This lever turns a piston's push into grip on a moulded sprue. Take the pivot axis as datum, X outward, Z up, jaw open.

It turns 24° on a 2.5 mm dowel, in a slot 6 mm wide. The slot's floor is at X 2.25 above Z 14.5, where the open jaw must rest, and at X -2.35 below the pivot, where the closed jaw must rest. The body ends at X 3.75 and Z -9.5.

A domed plastic piston, 4.5 mm in radius and 7 mm across, pushes outward along Z 8.5 with up to 90 N. Its tip is at X 4.7 when open and moves 3.5 mm. A 5.6 mm coil spring pushes outward along Z -5.4 with 9 to 12 N; its end goes from X -0.1 to X -2.35 and must stay square.

A rubber pad, 20 mm high and 16 mm wide, has its back at X 9.25 and its centre at Z -26. It is held by four studs, 8 mm apart across and 10 mm in height, with 4 mm necks 1.5 mm long and 5 mm heads.

Left and right should be one piece. We need 3,000 a year, good for two million cycles.

The jaw is milled from 7075-T6 and hard anodised. It is symmetrical about its mid-plane, so the same piece turned half round serves the other side.

The arm is 5.8 mm thick, for 0.2 mm of play in the slot, and widens below the body into a plate 3 mm thick. The tail has a hollow of 6.4 mm radius for the 4.5 mm dome, which keeps the piston's lever between about 7.8 and 8.5 mm through the swing. The spring bears on a crown of 0.8 mm radius that rocks on the coil's end. Below it, the heel has a flat that lies on the slot's floor at 24°.

Below the pivot, the arm is weakest just above the plate, at 3 by 5.8 mm. With the work at the pad's tip, 36 mm down, the force is 90 × 8.5 / 36 = 21 N, and the stress is 21 × 21.5 / 8.7 mm³ = about 52 MPa. The tail is worked harder, where the hollow leaves it 2.5 by 5.8 mm. With the jaw closed, the dome bears high in the hollow, and its push of 92 N, square to the surface, passes 5.3 mm from the middle of that section. The stress is 92 × 5.3 / 6.0 mm³ = about 81 MPa, or 86 MPa with the pull along the tail. Both places are low for this alloy.

The stud holes are 4 mm, counterbored to 5.2 mm from outside so that the heads can open behind a 1.5 mm web.

The model, in OpenSCAD:

```openscad
// Jaw 35.

$fn = 96;

EPS = 0.01;
EDGE = 0.3;  // lead-in and edge break
PIN_BEARING_D = 2.6;  // reamed; 0.07 of play on the dowel once anodised
PIN_CSK_D = 3;
SIDE_PLAY = 0.2;  // jaw in its slot
INSIDE_R = 1.6;  // least inside corner of the jaw's outline
TIP_R = 0.4;
PLATE_L = 20;
PLATE_T = 3;
STUD_D = 4;
STUD_NECK_L = 1.5;
STUD_SEAT_D = 5.2;
CROWN_R = 0.8;  // the heel rocks on the spring's end, so the coil stays straight
CROWN_LEAN = 20;  // the heel's relief beside the crown
THROUGH = 30;  // a cut that runs right out of the piece
A_PIVOT_X = 8.75;
A_SLOT_W = 6;
A_TAIL_FLOOR = 11;  // open stop; like A_PIVOT_X and A_HUB_FLOOR, from the gripper's centre line, not from the pivot
A_HUB_FLOOR = 6.4;
A_SWING = 24;  // the pads' tips touch at 22.3; the stop lies later, so that they can squeeze a thin sprue
A_HUB_R = 2.1;
A_TAIL_L = 18;
A_TAIL_TIP = 1.1;
A_TAIL_SLOPE = 25;
A_TAIL_R = 10;
A_BACK_X = 7.1;
A_SEAT_R = 6.4;  // hollow for the piston's nose
A_SEAT_X = -1.65;
A_SEAT_Z = 8.2;
A_CRANK_DOWN = 7.1;
A_CRANK_SLOPE = 42;
A_CRANK_R = 6;
A_ELBOW_R = 3;
A_UNDER_DOWN = 13.3;
A_UNDER_SLOPE = 28;
A_UNDER_R = 2;
A_PLATE_X = 12.25;
A_PLATE_DOWN = 16;
A_PLATE_W = 16;
A_NECK_R = 1;
A_STUD_PITCH_Y = 8;
A_STUD_PITCH_Z = 10;
A_SPRING_DOWN = 5.4;  // below the pivots
A_JAW_T = A_SLOT_W - SIDE_PLAY;
A_PAD_DOWN = A_PLATE_DOWN + PLATE_L / 2;
A_CROWN_X = (A_HUB_FLOOR - A_PIVOT_X + CROWN_R + A_SPRING_DOWN * sin(A_SWING)) / cos(A_SWING);

// A jaw seen from outside: the narrow arm on the wide plate.
module jaw_side(plate_down, plate_w, jaw_t, neck_r) {
    offset(r = -neck_r) offset(delta = neck_r)
        union() {
            translate([0, -plate_down - PLATE_L / 2])
                hull() {
                    square([plate_w - 2 * EDGE, PLATE_L], center = true);
                    square([plate_w, PLATE_L - 2 * EDGE], center = true);
                }
            translate([-jaw_t / 2, -plate_down - EDGE])
                square([jaw_t, plate_down + THROUGH + EDGE]);
        }
}

function unit(v) = v / norm(v);

// The points that round the corner "at" (x, z, radius) between its neighbours.
function corner_arc(before, at, after) =
    at[2] == 0 ? [[at[0], at[1]]] :
    let (
        p = [at[0], at[1]],
        r = at[2],
        u = unit([before[0], before[1]] - p),
        v = unit([after[0], after[1]] - p),
        half = acos(u * v) / 2,
        centre = p + unit(u + v) * r / sin(half),
        first = p + u * r / tan(half) - centre,
        start = atan2(first[1], first[0]),
        sweep = (cross(u, v) < 0 ? 1 : -1) * (180 - 2 * half),
        steps = ceil($fn * abs(sweep) / 360)
    )
    [for (i = [0 : steps]) centre + r * [cos(start + sweep * i / steps), sin(start + sweep * i / steps)]];

// A closed outline through corners (x, z, radius).
module outline_of(corners) {
    n = len(corners);
    polygon([
        for (i = [0 : n - 1])
            each corner_arc(corners[(i + n - 1) % n], corners[i], corners[(i + 1) % n])
    ]);
}

// The corner that rounds off to a crown about (x, -down), between the relief above it and a face that leans out below it.
function crown(x, down, lean) =
    let (half = (lean + CROWN_LEAN) / 2, tilt = (lean - CROWN_LEAN) / 2)
    [x - CROWN_R * cos(tilt) / cos(half), -down - CROWN_R * sin(tilt) / cos(half)];

// The relief that rises from a crown's corner ends where it comes nearest the pivot.
function relief(x, z) =
    let (a = CROWN_LEAN, run = -x * sin(a) - z * cos(a))
    [x + run * sin(a), z + run * cos(a)];

module jaw_outline_35() {
    tail = A_TAIL_FLOOR - A_PIVOT_X;
    inner = A_PLATE_X - PLATE_T;
    bottom = -A_PLATE_DOWN - PLATE_L;
    corner = crown(A_CROWN_X, A_SPRING_DOWN, A_SWING);
    x = corner[0];
    z = corner[1];
    lean = tan(A_SWING);
    under = tan(A_UNDER_SLOPE);
    heel = (z + A_UNDER_DOWN - (inner - x) * under) / (1 - lean * under);
    corners = [
        [tail, A_TAIL_L, TIP_R],
        [tail, A_SEAT_Z, 0],
        [0, A_SEAT_Z, 0],
        [0, 0, 0],
        [each relief(x, z), 0],
        [x, z, CROWN_R],  // the spring bears here
        [x + heel * lean, z - heel, TIP_R],  // the heel lies on the slot's floor when closed
        [inner, -A_UNDER_DOWN, A_UNDER_R],
        [inner, bottom, 0],
        [A_PLATE_X, bottom, 0],
        [A_PLATE_X, -A_CRANK_DOWN - (A_PLATE_X - A_BACK_X) * tan(A_CRANK_SLOPE), A_ELBOW_R],
        [A_BACK_X, -A_CRANK_DOWN, A_CRANK_R],
        [A_BACK_X, A_TAIL_L - (A_BACK_X - tail - A_TAIL_TIP) / tan(A_TAIL_SLOPE), A_TAIL_R],
        [tail + A_TAIL_TIP, A_TAIL_L, TIP_R],
    ];
    offset(r = -INSIDE_R) offset(delta = INSIDE_R)
        union() {
            difference() {
                outline_of(corners);
                translate([A_SEAT_X, A_SEAT_Z]) circle(A_SEAT_R);
            }
            circle(A_HUB_R);
        }
}

// A 90 degree countersink, d wide at z = 0, that narrows upward.
module countersink(d) {
    translate([0, 0, -EPS])
        cylinder(h = d / 2 + EPS, r1 = d / 2 + EPS, r2 = 0);
}

module pin_hole() {
    rotate([90, 0, 0])
        cylinder(h = A_JAW_T + 2 * EPS, d = PIN_BEARING_D, center = true);
    for (side = [0, 1])
        mirror([0, side, 0])
            translate([0, -A_JAW_T / 2, 0])
                rotate([-90, 0, 0])
                    countersink(PIN_CSK_D);
}

// From the plate's inner face outward: edge break, neck, seat.
module stud_hole() {
    translate([0, 0, -EPS])
        cylinder(h = PLATE_T + 2 * EPS, d = STUD_D);
    countersink(STUD_D + 2 * EDGE);
    translate([0, 0, STUD_NECK_L])
        cylinder(h = PLATE_T - STUD_NECK_L + EPS, d = STUD_SEAT_D);
}

module jaw() {
    difference() {
        intersection() {
            rotate([90, 0, 0])
                linear_extrude(height = A_PLATE_W, center = true)
                    jaw_outline_35();
            rotate([90, 0, 90])
                linear_extrude(height = 2 * THROUGH, center = true)
                    jaw_side(A_PLATE_DOWN, A_PLATE_W, A_JAW_T, A_NECK_R);
        }
        pin_hole();
        for (y = [-1, 1] * A_STUD_PITCH_Y / 2, z = [-1, 1] * A_STUD_PITCH_Z / 2)
            translate([A_PLATE_X - PLATE_T, y, z - A_PAD_DOWN])
                rotate([0, 90, 0])
                    stud_hole();
    }
}

jaw();
```
